- Fixed foot of a welding robot: carries the turning arm and lets its cables in. 800 a year.
- Datum: foot face z=0, turning axis x=y=0, rear +y.
- Below: steel plate, four M16 on a 370 mm circle at 45°, 8 mm pins at (100, 138) and (−138, −100).
- Above: reducer face at z=76, pilot 150, eight M10 on a 118 circle, 54 mm cable tube through the middle. A skirt 227 across turns above z=126, and a table 288 across above z=152; the table's stop pin hangs down to z=130.
- Stop post: 24 mm steel, sunk 45 mm from z=70, 160 mm from the axis at 56°. It takes 28 kN sideways about 62 mm up, and bends 18° either way.
- Rear: connector plate 246 × 98 at y=290, centred on z=61; hatch 140 × 108 on top at y=214; clamp for five cables and hoses at y=186, z=36.
- Also: 8 mm pin to the reducer on its screw circle at −22.5°; the reducer's old grease comes down a 6 mm hole 47 mm from the axis at 157.5°; a plastic floor closes the cable room from below, on four M4 on a 266 circle, and the cables' slack loop slides on it; a 6 mm gauge pin sets the arm's zero, 135 mm from the axis at 210°.
- Peak loads: about the axis 1,200 N m from the drive, and 4,500 N m when the stop is hit (28 kN at 160 mm); about 1,600 N m tipping.
- Welding dust.

The stop decides the material. 28 kN at 62 mm puts 1.7 kN m into one socket, and grey iron could split there. Ductile iron yields first. At 800 a year I sand cast it.

One core makes the cable room under the deck and on into the rear box. The box's neck is 210 mm wide to pass between the foot screws, then widens to 260 for the connector plate. The deck is 18 mm thick after both faces are machined, and the reducer bolts to it from below.

The post's socket has at least 11 mm of iron round it. A corner of the neck is left out beside it, so that the post can bend freely. The well round the reducer is 252 mm or more across and clears the turning skirt.

The foot bears on four corner pads. Only these are milled, and the rest is relieved 5 mm. All other milling comes from above, below and the rear.

The part in FreeCAD (millimetres):

```python
"""Base."""

import math

import FreeCAD as App
import Part
from FreeCAD import Vector

POSE = {"waist": -90}
PITCH = {4: 0.7, 5: 0.8, 10: 1.5}  # coarse
CLEARANCE = {10: 11, 16: 18}
DOWELS = {8: 20}  # ISO 2338: diameter, length; half of each stands in either piece
WAIST_STOP_R = 160
WAIST_PIN_ANGLE = 146
STOP_POST_D, STOP_POST_ROOT, STOP_POST_SUNK, STOP_NOTCH = 24, 70, 45, (32, 28)  # its notch: width, and room to lean into
FOOT, FOOT_T, FOOT_PCD, FOOT_PAD, FOOT_RELIEF = 300, 23, 370, 65, 5
DRUM_D, DRUM_H = 282, 149
DECK_UNDER, DECK_TOP = 58, 76
BOX_W, BOX_NECK, BOX_START, BOX_END, BOX_H = 260, 210, 146, 290, 118  # connector box at the rear; its neck passes between the foot screws
FOOT_DOWELS = [(100, 138), (-138, -100)]  # a round pin and a diamond pin
CABLE_FLOOR_PCD = 266
BASE_CLAMP_AT, BASE_CLAMP_L = (0, 186, 36), 136  # holds the loop's fixed end, under the hatch
GREASE_WAY_R, GREASE_WAY_ANGLE, GREASE_WAY, GREASE_WAY_SEAL, OUTLET_Z = 47, 157.5, 6, 12, 66  # old grease leaves the waist reducer at its bottom
PANEL_Z = 61
PANEL = (246, 98)
PANEL_SCREWS = (230, 84)
HATCH_Y, HATCH, HATCH_SCREWS = 214, (140, 108), (126, 94)
O_RING_FACE = 1.5
CLAMP_SCREWS = 80
CLAMP_T = 15
WAIST_REDUCER = {"hub": 150, "hub_pcd": 118, "hub_count": 8, "bore": 54}
WAYS = {"+X": Vector(1, 0, 0), "+Y": Vector(0, 1, 0), "+Z": Vector(0, 0, 1), "-Z": Vector(0, 0, -1)}
ORIGIN = (0, 0, 0)


def seat(at, up):
    x_dir, z_dir = WAYS["+Y" if up[1] == "X" else "+X"], WAYS[up]
    return App.Placement(Vector(at), App.Rotation(x_dir, z_dir.cross(x_dir), z_dir, "ZXY"))


def polar(r, angle):
    return r * math.cos(math.radians(angle)), r * math.sin(math.radians(angle))


def ring(at, up, d, count, start=0):
    """A bolt circle."""
    return [seat(at, up).multVec(Vector(*polar(d / 2, start + 360 * k / count), 0)) for k in range(count)]


def grid(at, up, size):
    """The four corners of a bolt rectangle."""
    return [seat(at, up).multVec(Vector(i * size[0] / 2, j * size[1] / 2, 0)) for i, j in ((-1, -1), (1, -1), (1, 1), (-1, 1))]


def level(spots, z):
    return [(x, y, z) for x, y in spots]


def oblong(size, r, at, z, inset=0):
    """The outline of a rounded rectangle."""
    arcs = []
    for i, j, start in ((-1, -1, 180), (1, -1, 270), (1, 1, 0), (-1, 1, 90)):
        centre = Vector(at[0] + i * (size[0] / 2 - r), at[1] + j * (size[1] / 2 - r), z)
        arcs.append(Part.makeCircle(r - inset, centre, Vector(0, 0, 1), start, start + 90))
    edges = []
    for arc, following in zip(arcs, arcs[1:] + arcs[:1]):
        start, end = arc.valueAt(arc.LastParameter), following.valueAt(following.FirstParameter)
        edges += [arc, Part.LineSegment(start, end).toShape()]
    return Part.Wire(edges)


def slab(size, r, levels, at=(0, 0)):
    """An outline lofted through levels (height, inset): draft and chamfers of a cast body."""
    return Part.makeLoft([oblong(size, r, at, height, inset) for height, inset in levels], True, True)


def broken(profile):
    """The corners (r, z) of a half section that is given as (diameter, z) or (diameter, z, chamfer)."""
    points, corners = [Vector(0, p[0] / 2, p[1]) for p in profile], []
    for k, (given, point) in enumerate(zip(profile, points)):
        if len(given) > 2:
            for other in (points[k - 1], points[(k + 1) % len(points)]):
                corners.append(point + (other - point).normalize() * given[2])
        else:
            corners.append(point)
    return corners


def turned(profile):
    """A half section revolved about an axis."""
    corners = broken(profile)
    return Part.Face(Part.makePolygon(corners + corners[:1])).revolve(Vector(0, 0, 0), Vector(0, 0, 1), 360)


def boss(d, z0, z1, at=ORIGIN, draft=0):
    """A round of diameter d at z1 that widens toward z0 by its draft."""
    root = d + 2 * abs(z1 - z0) * math.tan(math.radians(draft))
    return turned([(0, z0), (root, z0), (d, z1), (0, z1)]).translated(Vector(at))


def block(size, r, z0, z1, at=ORIGIN, up="+Z", draft=0):
    """A rounded block of that size at z1 that widens toward z0 by its draft."""
    body = slab(size, r, [(z0, -abs(z1 - z0) * math.tan(math.radians(draft))), (z1, 0)])
    return body.transformed(seat(at, up).toMatrix())


DRILL_POINT, JOBBER_POINT = 0.18, 0.3  # of the diameter: at 140 degrees, and at 118 on the drill press and before a reamer
LEAD_IN = 0.6


def tap_drill(thread):
    return round(thread - PITCH[thread] + 0.001, 1)


def ream_drill(d):
    return round(d - 0.1, 1)


def face(size, over):
    return block(size, 0.5, 0, over)


def bore(d, depth, over=0):
    return Part.makeCylinder(d / 2, depth + over, Vector(0, 0, -depth))


def fit_bore(d, depth):
    """H7, with a lead-in"""
    return turned([(0, 0), (d + 2 * LEAD_IN, 0), (d, -LEAD_IN), (d, -depth), (0, -depth)])


def drill(d, depth, point=DRILL_POINT):
    return turned([(0, 0), (d, 0), (d, -depth), (0, -depth - point * d)])


def tap(thread, depth):
    core, end = tap_drill(thread), -depth - 3 * PITCH[thread]
    return turned([(0, 0), (thread, 0), (thread, -depth), (core, -depth), (core, end), (0, end - DRILL_POINT * core)])


def ream(d, depth):
    core, end = ream_drill(d), -depth - 1  # a reamer stops so far short of the drill's cone
    return turned([(0, 0), (d, 0), (d, -depth), (core, -depth), (core, end), (0, end - JOBBER_POINT * core)])


def dowel_hole(d):
    return ream(d, DOWELS[d] / 2 + 0.5)


def placed(tool, up, spots):
    """The tool at each spot, on the side that it comes from."""
    return [tool.transformed(seat(spot, up).toMatrix()) for spot in spots]


STOP_POST_ANGLE = WAIST_PIN_ANGLE - POSE["waist"] - 180
STOP_POST_AT, GREASE_WAY_AT = polar(WAIST_STOP_R, STOP_POST_ANGLE), polar(GREASE_WAY_R, GREASE_WAY_ANGLE)


def stop_notch(wall=0):
    """The corner of the box's neck that is left out, so that the stop post can bend either way"""
    width, lean = STOP_NOTCH
    notch = slab((width, 4 * lean), 12, [(STOP_POST_ROOT - wall, -wall), (BOX_H, -wall - 1.2)], (WAIST_STOP_R, -lean))
    return notch.rotated(Vector(0, 0, 0), Vector(0, 0, 1), STOP_POST_ANGLE)


def base_skin():
    skin = slab((FOOT, FOOT), 10, [(FOOT_RELIEF, 0), (FOOT_T - 2, 0.4), (FOOT_T, 2.4)])
    parts = []
    for corner in grid(ORIGIN, "+Z", (FOOT - FOOT_PAD, FOOT - FOOT_PAD)):
        parts.append(slab((FOOT_PAD, FOOT_PAD), 10, [(-3, 0.3), (FOOT_RELIEF, 0)], (corner.x, corner.y)))
    parts.append(turned([(0, FOOT_T), (DRUM_D + 12, FOOT_T), (DRUM_D + 7, FOOT_T + 1.5), (DRUM_D + 5, FOOT_T + 5), (DRUM_D, DRUM_H, 2), (0, DRUM_H)]))
    for width, start, end in ((BOX_NECK, 74, HATCH_Y), (BOX_W, BOX_START + 12, BOX_END + 4.5)):  # connector box
        parts.append(slab((width + 4, end - start), 8, [(FOOT_RELIEF, 0), (BOX_H - 5, 2), (BOX_H - 2, 5)], (0, (start + end) / 2)))
    parts.append(block(HATCH, 8, BOX_H - 4, BOX_H + 3, (0, HATCH_Y, 0), draft=3))
    parts.append(boss(2 * STOP_POST_D - 2, FOOT_T - 2, STOP_POST_ROOT, (*STOP_POST_AT, 0), draft=1.2))
    for part in parts:
        skin = skin.fuse(part)
    skin = skin.removeSplitter().cut(stop_notch())
    well = turned([(0, DECK_TOP + 6), (168, DECK_TOP + 6), (176, DECK_TOP - 2), (252, DECK_TOP - 2, 5), (258, DRUM_H), (0, DRUM_H)])  # well for the reducer
    return skin.cut(well).removeSplitter()


def base_room():
    """The cable room under the deck and in the connector box"""
    room = turned([(0, -15), (236, -15), (240, FOOT_RELIEF), (236, DECK_UNDER - 2, 6), (0, DECK_UNDER - 2)])
    for part in (
        block((140, 36), 8, 90, 160, (0, 0, 35), "+Y"),
        block((BOX_NECK - 24, 90), 8, BOX_START, HATCH_Y, (0, 0, PANEL_Z - 1), "+Y"),
        block((BOX_W - 24, 90), 8, BOX_START + 26, BOX_END - 14, (0, 0, PANEL_Z - 1), "+Y"),
        block((PANEL[0] - 32, 72), 8, BOX_END - 20, BOX_END + 10, (0, 0, PANEL_Z), "+Y"),
        block((HATCH[0] - 30, HATCH[1] - 30), 8, BOX_H - 20, BOX_H + 25, (0, HATCH_Y, 0), draft=2),
    ):
        room = room.fuse(part)
    room = room.removeSplitter()
    room = room.cut(block((BASE_CLAMP_L + 4, CLAMP_T + 4), 3, 0, BASE_CLAMP_AT[2], (*BASE_CLAMP_AT[:2], 0), draft=2))  # rib under the clamp
    room = room.cut(Part.makeCylinder(STOP_POST_D, STOP_POST_ROOT, Vector(*STOP_POST_AT, 0)))
    return room.cut(stop_notch(9)).removeSplitter()


FOOT_BOLTS = ring((0, 0, FOOT_T - 2), "+Z", FOOT_PCD, 4, 45)
DECK_BOLTS = ring((0, 0, DECK_UNDER), "-Z", WAIST_REDUCER["hub_pcd"], WAIST_REDUCER["hub_count"])
EARTH_AT = (0, BOX_START, 75)  # behind the panel
TUBE_PCD, DRAINS = 68, ring((0, 0, DECK_UNDER - 2), "-Z", 210, 4, 45)
# Between the first two screws of the reducer's carrier
DECK_DOWEL = seat((0, 0, DECK_TOP), "-Z").multVec(Vector(*polar(WAIST_REDUCER["hub_pcd"] / 2, 180 / WAIST_REDUCER["hub_count"]), 0))
ORIGIN_PIN, ORIGIN_PIN_R, ORIGIN_PIN_ANGLE = 6, 135, 120  # at the waist's zero a gauge pin drops through the turret into the base
FLOOR_SCREWS = ring((0, 0, FOOT_RELIEF), "+Z", CABLE_FLOOR_PCD, 4, 90)  # the first lies under the cables' way to the box
OUTLET_R = DRUM_D / 2 + 2
GREASE_OUTLET = App.Placement(Vector(0, 0, 0), App.Rotation(Vector(0, 0, 1), GREASE_WAY_ANGLE)) * seat((OUTLET_R, 0, OUTLET_Z), "+X")


def base_holes():
    holes = []
    # drains of the well
    holes += placed(bore(6.6, 19), "-Z", DRAINS)
    # earth screw
    holes += placed(tap(5, 11), "+Y", [EARTH_AT])
    # rear floor screw
    holes += placed(bore(4, 12), "-Z", FLOOR_SCREWS[:1])
    # floor screws
    holes += placed(tap(4, 10), "-Z", FLOOR_SCREWS[1:])
    # clamp screws
    holes += placed(tap(5, 14), "+Z", ring(BASE_CLAMP_AT, "+Z", CLAMP_SCREWS, 2))
    # grease way through the deck
    way = drill(tap_drill(10), OUTLET_R - GREASE_WAY_R + GREASE_WAY / 2 + 1, JOBBER_POINT)
    holes.append(way.transformed(GREASE_OUTLET.toMatrix()))
    # grease outlet
    holes.append(bore(10, 13).transformed(GREASE_OUTLET.toMatrix()))
    return holes


def base_cuts():
    cuts = []
    # foot pads
    cuts += placed(face((FOOT_PAD + 2, FOOT_PAD + 2), 3), "-Z", grid(ORIGIN, "-Z", (FOOT - FOOT_PAD, FOOT - FOOT_PAD)))
    # foot holes
    cuts += placed(bore(CLEARANCE[16], FOOT_T), "-Z", ring(ORIGIN, "-Z", FOOT_PCD, 4, 45))
    # foot dowels
    cuts += placed(dowel_hole(8), "-Z", level(FOOT_DOWELS, 0))
    # underside of the deck
    cuts += placed(bore(142, 0, over=2), "-Z", [(0, 0, DECK_UNDER)])
    # seat of the cable tube
    cuts += placed(fit_bore(WAIST_REDUCER["bore"], 25), "-Z", [(0, 0, DECK_UNDER)])
    # carrier screws
    cuts += placed(bore(CLEARANCE[10], 25), "-Z", DECK_BOLTS)
    # cable tube screws
    cuts += placed(tap(5, 10), "-Z", ring((0, 0, DECK_UNDER), "-Z", TUBE_PCD, 4, 45))
    # top of the deck
    cuts += placed(bore(180, 0, over=3), "+Z", [(0, 0, DECK_TOP + 3)])
    # pilot of the carrier
    cuts += placed(fit_bore(WAIST_REDUCER["hub"], 3), "+Z", [(0, 0, DECK_TOP + 3)])
    # carrier dowel
    cuts += placed(dowel_hole(8), "+Z", [DECK_DOWEL])
    # seat of the grease way's O-ring
    cuts += placed(bore(GREASE_WAY_SEAL, O_RING_FACE), "+Z", [(*GREASE_WAY_AT, DECK_TOP)])
    # grease way
    cuts += placed(drill(GREASE_WAY, DECK_TOP - OUTLET_Z - 1), "+Z", [(*GREASE_WAY_AT, DECK_TOP)])
    # socket of the stop post
    cuts += placed(ream(STOP_POST_D, STOP_POST_SUNK), "+Z", [(*STOP_POST_AT, STOP_POST_ROOT)])
    # origin pin hole
    cuts += placed(ream(ORIGIN_PIN, 10), "+Z", [(*polar(ORIGIN_PIN_R, ORIGIN_PIN_ANGLE - POSE["waist"]), DRUM_H)])
    # washer faces
    cuts += placed(bore(32, 0, over=2), "+Z", FOOT_BOLTS)
    # hatch rim
    cuts += placed(face((HATCH[0] + 4, HATCH[1] + 4), 3), "+Z", [(0, HATCH_Y, BOX_H)])
    # hatch screws
    cuts += placed(tap(4, 8), "+Z", grid((0, HATCH_Y, BOX_H), "+Z", HATCH_SCREWS))
    # panel rim
    cuts += placed(face((BOX_W + 8, BOX_H), 5), "+Y", [(0, BOX_END, PANEL_Z)])
    # panel screws
    cuts += placed(tap(5, 9.5), "+Y", grid((0, BOX_END, PANEL_Z), "+Y", PANEL_SCREWS))
    return cuts


base = base_skin().cut(base_room()).removeSplitter()
base = base.cut(base_holes() + base_cuts())

result = base.removeSplitter()
Part.show(result)
```
